At the very front of a robot's wrist, a tool flange of 160 mm diameter turns in the open mouth of the wrist's body. Dust and oil mist must not get in around it.

What is given, from the body's front face forward:

- The face is 210 mm in diameter and has six M4 threads on a 200 mm circle.
- A rotary seal, 160 × 174 × 8, is to run on the flange's rim. The part must hold it and keep knocks off it.
- The tool flange's own face is 24 mm ahead. Tools wider than the flange are bolted there, so part and screw heads must stay behind it.
- The flange turns ±350°, at up to 219° a second.
- The seal wears and is renewed at the depot.
- It is the most visible edge of the machine. Quantity: 200 a year.

All the part does is hold a seal round a turning disc, so I make it a turned ring. Aluminium 6061 tube keeps weight off the wrist's tip, and black anodising protects it.

From the back, a 174 mm bore runs 12 mm deep and takes the seal, with a small lead-in for pressing. In front a 4 mm lip closes in to 162 mm. It stops the seal and leaves 1 mm round the flange, so chips and knocks meet the lip before the rubber.

The outside is 210 mm, flush with the body, with its front edge broken by 1 mm. The ring is 16 mm thick and its M4 heads stand 4 mm proud, which makes 20 of the 24 mm available. Six screws free it together with its seal, and the new seal is pressed in on the bench.

The model, in CadQuery:

```python
"""Front ring."""

import cadquery as cq

CLEAR = {3: 3.4, 4: 4.5, 5: 5.5, 6: 6.6, 8: 9, 10: 11, 12: 13.5, 16: 17.5, 24: 25}
NOSE_R = 105
FRONT_RING_SCREWS, FRONT_RING_T = (200, 6, 4), 16
TOOL_D = 160

circle_d, count, screw = FRONT_RING_SCREWS

blank = (
    cq.Workplane("XZ")
    .polyline([
        (NOSE_R, 0),
        (NOSE_R, FRONT_RING_T - 1),
        (NOSE_R - 1, FRONT_RING_T),
        (TOOL_D / 2 + 1, FRONT_RING_T),
        (TOOL_D / 2 + 1, 12),
        (174 / 2, 12),
        (174 / 2, 0.5),
        (175 / 2, 0),
    ])
    .close()
    .revolve(360, (0, 0), (0, 1))
)

# screw holes
result = (
    blank.faces(">Z")
    .workplane(origin=(0, 0, 0))
    .polarArray(circle_d / 2, 180 / count, 360, count)
    .hole(CLEAR[screw])
)
```
